Task: the plate by which a 120 x 120 x 5 mm square tube column stands on a machine's top plate. Datum is the column's axis, y to the rear. The top plate offers a milled seat 232 mm wide, from y = -81 to its rear edge at y = 75, with M10 threads at x = ±90, y = -55, 0 and 55. Two 8 mm dowels go in at (±90, -28) once the machine is aligned. Until then the column must be able to shift 1.5 mm in any direction. Cables pass down through a 50 mm hole at (0, -22), and the fitter draws them in through the open end. The column is pulled up by 1,560 N acting at y = -410. 150 pieces a year.

The load tries to tip the column backwards over the plate's rear edge. The front bolts take the most: 1,560 × 485 × 130 / 45,850 = 2.1 kN each, little for M10. The plate between bolt and column wall has a 30 mm lever, which at 16 mm thickness makes about 30 MPa over a 50 mm strip.

So it is a 220 x 150 x 16 mm plate of S235, laser-cut from 18 mm stock and welded to the tube. Its underside is faced afterwards, down to 16 mm, because the weld draws the plate's edges up.

The six holes are 13.5 mm, giving M10 bolts 1.75 mm of shift each way. The dowel holes are reamed together with the top plate's after alignment. A 104 mm square window leaves the tube's end almost fully open for hands and cables.

CAD program (build123d, mm):

```python
"""Column foot."""

import math
from functools import cache
from build123d import *

Z = Vector(0, 0, 1)
DOWEL_PRESS = 0.03  # a pressed dowel's hole is reamed this much under
LEAD_IN = 0.5
COLUMN_FOOT = (220, 150, 16)
COLUMN_BOLTS = [(x, y) for x in (-90, 90) for y in (-55, 0, 55)]
COLUMN_BOLT_HOLE, COLUMN_DOWELS = 13.5, [(-90, -28), (90, -28)]  # the column shifts 1.75 each way until it is dowelled
FOOT_WINDOW = 104


def level(points, z, about=(0, 0)):
    return [(about[0] + x, about[1] + y, z) for x, y in points]


def span(size):
    return size if isinstance(size, tuple) else (-size / 2, size / 2)


def block(x, y, z, r=0, mode=Mode.ADD):
    """A box; each size is (from, to) or a centred width. r rounds its upright edges."""
    (x0, x1), (y0, y1), (z0, z1) = span(x), span(y), span(z)
    with BuildSketch(Plane.XY.offset(z0)) as outline:
        with Locations(((x0 + x1) / 2, (y0 + y1) / 2)):
            RectangleRounded(x1 - x0, y1 - y0, r) if r else Rectangle(x1 - x0, y1 - y0)
    extrude(outline.sketch, z1 - z0, dir=Z, mode=mode)


def sink(points, into, profile):
    """Cuts a round hole of (radius, depth) points at each place."""
    with BuildSketch(Plane.XZ) as section:
        Polygon((0, profile[0][1]), *profile, *([(0, profile[-1][1])] if profile[-1][0] else []), align=None)
    cutter = revolve(section.sketch, Axis.Z, mode=Mode.PRIVATE)
    with Locations(*[Plane(p, z_dir=into) for p in points]):
        add(cutter, mode=Mode.SUBTRACT)


def drill_point(d, depth):
    return [(0, depth + d / 2 / math.tan(math.radians(59)))]


def drill(points, into, d, depth, blind=False, cbore=None, csink=0):
    mouth = [(cbore[0] / 2, 0), (cbore[0] / 2, cbore[1]), (d / 2, cbore[1])] if cbore else [(csink / 2, 0), (d / 2, (csink - d) / 2)] if csink else [(d / 2, 0)]
    sink(points, into, mouth + [(d / 2, depth)] + (drill_point(d, depth) if blind else []))


def ream(points, into, d, depth, blind=False):
    """A reamed hole with a lead-in."""
    sink(points, into, [(d / 2 + LEAD_IN, 0), (d / 2, LEAD_IN), (d / 2, depth)] + (drill_point(d, depth) if blind else []))


@cache
def make_column_foot():
    w, d, t = COLUMN_FOOT
    with BuildPart() as foot:
        block(w, d, (0, t), 5)
        block(FOOT_WINDOW, FOOT_WINDOW, (0, t), 6, Mode.SUBTRACT)
        drill(level(COLUMN_BOLTS, t), -Z, COLUMN_BOLT_HOLE, t)
        ream(level(COLUMN_DOWELS, t), -Z, 8 - DOWEL_PRESS, t)
    return foot.part


result = make_column_foot()
```
